A hand-pumped dispenser is held on its reagent bottle by this nut, which the user tightens to about 1.5 N m; 20,000 are needed a year. Measured from the bottle's rim, the GL45 neck has a 45 mm thread of 4 mm pitch from 1.5 to 15 mm down and a bead 24 mm down, while on the rim lie the pump's 42 mm flange, 2.5 mm thick, and a loose PTFE ring of 36.4 x 43 mm, 0.5 mm thick, with a 36 mm neck rising through them to a cover that starts 6 mm up. The pump must turn inside the tightened nut when the spout is aimed, a yank on the handle lifts the flange with 30 N, and the nut meets splashes of ethanol and bleach and a 121 °C autoclave.

The nut has to press the flange onto the glass and still let it turn. It is moulded in PP, which bears the splashes and 121 °C, on an unscrewing core that forms the thread.

The ceiling is 2 mm thick and lies 23.5 mm above the mouth. Its 1 mm corner radius starts at 43 mm diameter, so the PTFE ring lies flat. The 36.4 mm opening clears the pump's neck by 0.2 mm a side.

The lowest 9 mm is a plain lead-in that guides the nut onto the neck before the threads meet. Above it, 10 mm of thread engages, or 2.5 turns. When tight, the mouth stops 3.5 mm above the bead, so the ceiling always clamps first.

A torque of 1.5 N m at 27 mm radius needs 56 N from the fingers, so 36 ribs stand about 1 mm proud. They run lengthwise and are drafted, to draw from the mould.

The part in FreeCAD (millimetres):

```python
"""Bottle nut. Origin at the centre of its mouth, 20.5 mm below the bottle's rim when tight; Z points up."""

import math
import FreeCAD as App
import Part
from FreeCAD import Vector

DRAFT = math.tan(math.radians(0.5))  # least draft, mm per mm
GL45 = 45
NUT_D, NUT_H, NUT_DEPTH, NUT_LEAD_IN, NUT_RIBS = 54, 25.5, 23.5, 9, 36
PILOT_D = 36
Z_AXIS = Vector(0, 0, 1)


def profile(points):
    """A closed outline; a third number rounds that corner."""
    corners = [Vector(p[0], 0, p[1]) for p in points]
    edges = []
    last = corners[-1]  # the outline closes on a sharp corner
    for i, p in enumerate(points):
        corner = corners[i]
        if len(p) == 3:
            radius = p[2]
            back = (corners[i - 1] - corner).normalize()
            ahead = (corners[(i + 1) % len(corners)] - corner).normalize()
            half = back.getAngle(ahead) / 2
            start = corner + back * (radius / math.tan(half))
            end = corner + ahead * (radius / math.tan(half))
            middle = corner + (back + ahead).normalize() * (radius / math.sin(half) - radius)
            edges.append(Part.LineSegment(last, start).toShape())
            edges.append(Part.Arc(start, middle, end).toShape())
            last = end
        else:
            edges.append(Part.LineSegment(last, corner).toShape())
            last = corner
    return Part.Face(Part.Wire(edges))


def grip_rib(radius, height):
    """A drafted round rib with a domed end."""
    outline = profile([(0, 0), (radius, 0), (radius - height * DRAFT * 1.2, height, radius * 0.7), (0, height)])
    return outline.revolve(Vector(0, 0, 0), Z_AXIS, 360)


band, body_r = 3.5, NUT_D / 2 - 1.4
nut = profile([(GL45 / 2 + 0.8, 0), (NUT_D / 2, 0), (NUT_D / 2 - 0.1, band, 0.6), (body_r, band), (body_r - 0.3, NUT_H, 2), (PILOT_D / 2 + 0.2, NUT_H),
               (PILOT_D / 2 + 0.2, NUT_DEPTH), (GL45 / 2, NUT_DEPTH, 1), (GL45 / 2, NUT_LEAD_IN), (GL45 / 2 + 0.15, NUT_LEAD_IN - 0.5), (GL45 / 2 + 0.3, 0.6)])
nut = nut.revolve(Vector(0, 0, 0), Z_AXIS, 360)

rib = grip_rib(1.6, NUT_H - band - 0.8).translated(Vector(body_r - 0.5, 0, band - 1))
ribs = [rib.rotated(Vector(0, 0, 0), Z_AXIS, i * 360 / NUT_RIBS) for i in range(NUT_RIBS)]

result = nut.multiFuse(ribs).removeSplitter()
Part.show(result)
```
